- Last gear of a reversing pad drive: 1.4 N m rated, 2.3 N m peak, 65 rpm.
- Datum: shaft axis; Z = 0 at the foot of the shaft's shoulder. The shoulder is 12 mm across with four flats 9 mm apart, and 10.1 mm long. The gear goes on from above and must not slip.
- Mating pinion: 12 teeth, module 1, 20°, profile shift +0.35, axis 31 mm away, Z -3.3 to 6.2. It is moulded with draft and narrows downward. Ratio 50:12.
- A wheel 30.6 mm across sits on the pinion's axis above Z 6.2.
- Bush flanges, 16 mm across, end at Z -0.3 and begin at Z 10.2. The case is 53.4 mm across inside, its floor at Z -6.5.
- Greased, up to about 75 °C.
- Quantity: 100,000 a year, two per robot.

Peak tooth force is 2.3 / 0.025 = 92 N. Over a face 8.7 mm wide at module 1 the root sees about 30 MPa, which suits PA6-GF30, and moulding gives finished teeth at this volume.

There are 50 teeth with a shift of -0.35, which cancels the pinion's and keeps the 31 mm centres. They narrow upward, against the pinion's draft, so the pair bears over its whole width.

The rim stops at Z 5.8, under the neighbouring wheel. The hub, 15.5 mm across, rises beside that wheel, clear of it, to Z 9.4, which gives a long grip on the shoulder. A 1.6 mm web with four ribs joins hub and rim, and the recess below it clears the lower bush.

The socket is 0.08 mm under the shaft's size for a press fit along 7.5 mm. Its lowest 1.9 mm is wider and tapered, so the shaft finds its flats before the press begins.

The model, in build123d:

```python
"""Output gear. Z is the height in the robot: the brief's Z = 0, the foot of the shaft's shoulder, is at 27.8 here."""

import math
from build123d import *

THIN_WALL = 1.6
RIB = 1.2
DRAFT = 0.6
SPUR_MODULE = 1
GEAR_TEETH = 50
PROFILE_SHIFT = 0.35
PRESSURE_ANGLE = 20
TOOTH_THINNING = 0.1
IDLER_ANGLE = -57
GEAR_Z = 24.9
GEAR_WIDTH = 8.7
GEAR_GRIP = 7.5
PRESS = 0.08
SHOULDER_D, SHOULDER_SQUARE, SHOULDER_Z = 12, 9, (27.8, 37.9)
GEAR_HUB_Z = SHOULDER_Z[0], SHOULDER_Z[1] - 0.7  # the marks of its gates stay clear of the upper bush


def lean(height, angle=DRAFT):
    return abs(height) * math.tan(math.radians(angle))


def post(at, root, tip, d):
    """A drafted boss or core pin, d across at its tip."""
    return Solid.make_cone(d / 2 + lean(tip - root), d / 2, abs(tip - root), Plane((*at, root), z_dir=(0, 0, tip - root)))


def rib(a, b, root, tip, t=RIB):
    """A drafted rib from a to b, t thick at its tip."""
    way, middle = Vector(b) - Vector(a), (Vector(a) + Vector(b)) / 2
    ends = [Wire.make_rect(way.length + 2 * g, t + 2 * g, Plane((middle.X, middle.Y, z), x_dir=way, z_dir=(0, 0, 1))) for z, g in ((root, lean(tip - root)), (tip, 0))]
    return Solid.make_loft(ends, ruled=True)


def drafted(outline, root, tip, angle=DRAFT):
    """The outline, standing at root and narrowing toward tip."""
    face = outline.faces()[0].moved(Pos(0, 0, root))
    return Solid.extrude_taper(face if face.normal_at().Z * (tip - root) > 0 else -face, (0, 0, tip - root), angle)


def squared(d, flats):
    """The section of a shaft with four flats."""
    with BuildSketch() as section:
        Circle(d / 2)
        Rectangle(flats, flats, mode=Mode.INTERSECT)
    return section.sketch


def teeth(module, count, first=0.0, shift=0.0, helix=0.0, grow=0.0):
    """An involute gear's outline, with a tooth at the angle first, moved outward by grow; module and shift are the normal ones."""
    pitch_r, pressure = module * count / 2 / math.cos(helix), math.atan(math.tan(math.radians(PRESSURE_ANGLE)) / math.cos(helix))
    base, root, tip = pitch_r * math.cos(pressure), pitch_r + (shift - 1.25) * module + grow, pitch_r + (shift + 1) * module + grow
    thickness = math.pi * pitch_r / count + 2 * shift * module * math.tan(pressure) + 2 * grow / math.cos(pressure) - TOOTH_THINNING
    involute = lambda a: math.tan(a) - a
    half = lambda r: math.degrees(thickness / (2 * pitch_r) + involute(pressure) - involute(math.acos(min(base / r, 1))))
    start, edges = max(base, root), []
    for k in range(count):
        at = lambda r, side, k=k: Vector(r, 0).rotate(Axis.Z, first + 360 * k / count + side * half(r))
        for side in (-1, 1):
            edges.append(Edge.make_three_point_arc(at(start, side), at((start + tip) / 2, side), at(tip, side)))
            if start > root:
                edges.append(Edge.make_line(at(root, side), at(start, side)))
        edges += [Edge.make_line(at(tip, -1), at(tip, 1)), Edge.make_line(at(root, 1), at(root, -1, k + 1))]
    return Face(Wire(edges))


def spur(count, root, tip, first, shift):
    """Drafted teeth. Pinion and gear narrow opposite ways, so that they bear over their whole width."""
    ends = ((root, lean(tip - root) / 2), (tip, -lean(tip - root) / 2))
    return Solid.make_loft([teeth(SPUR_MODULE, count, first, shift, grow=grow).outer_wire().moved(Pos(0, 0, z)) for z, grow in ends], ruled=True)


rim_r, (hub_z, hub_top) = SPUR_MODULE * (GEAR_TEETH / 2 - 1.25 - PROFILE_SHIFT) - 2, GEAR_HUB_Z
web_top, top, hub_d = hub_z + THIN_WALL, GEAR_Z + GEAR_WIDTH, SHOULDER_D + 3.5
with BuildPart() as gear:
    add(spur(GEAR_TEETH, GEAR_Z, top, IDLER_ANGLE + 180 / GEAR_TEETH, -PROFILE_SHIFT))
    add([post((0, 0), GEAR_Z, hub_z, 2 * rim_r), post((0, 0), top, web_top, 2 * rim_r)], mode=Mode.SUBTRACT)
    add(post((0, 0), web_top, hub_top, hub_d))
    with PolarLocations(0, 4, 45):
        add(rib((hub_d / 2 - 1, 0), (rim_r + 0.5, 0), web_top, top - 0.5))
    extrude(Pos(0, 0, hub_z) * squared(SHOULDER_D - PRESS, SHOULDER_SQUARE - PRESS), hub_top - hub_z, mode=Mode.SUBTRACT)
    add(drafted(squared(SHOULDER_D + 0.4, SHOULDER_SQUARE + 0.4), hub_z, hub_top - GEAR_GRIP, 3), mode=Mode.SUBTRACT)  # leads the shaft in

result = gear.part
```
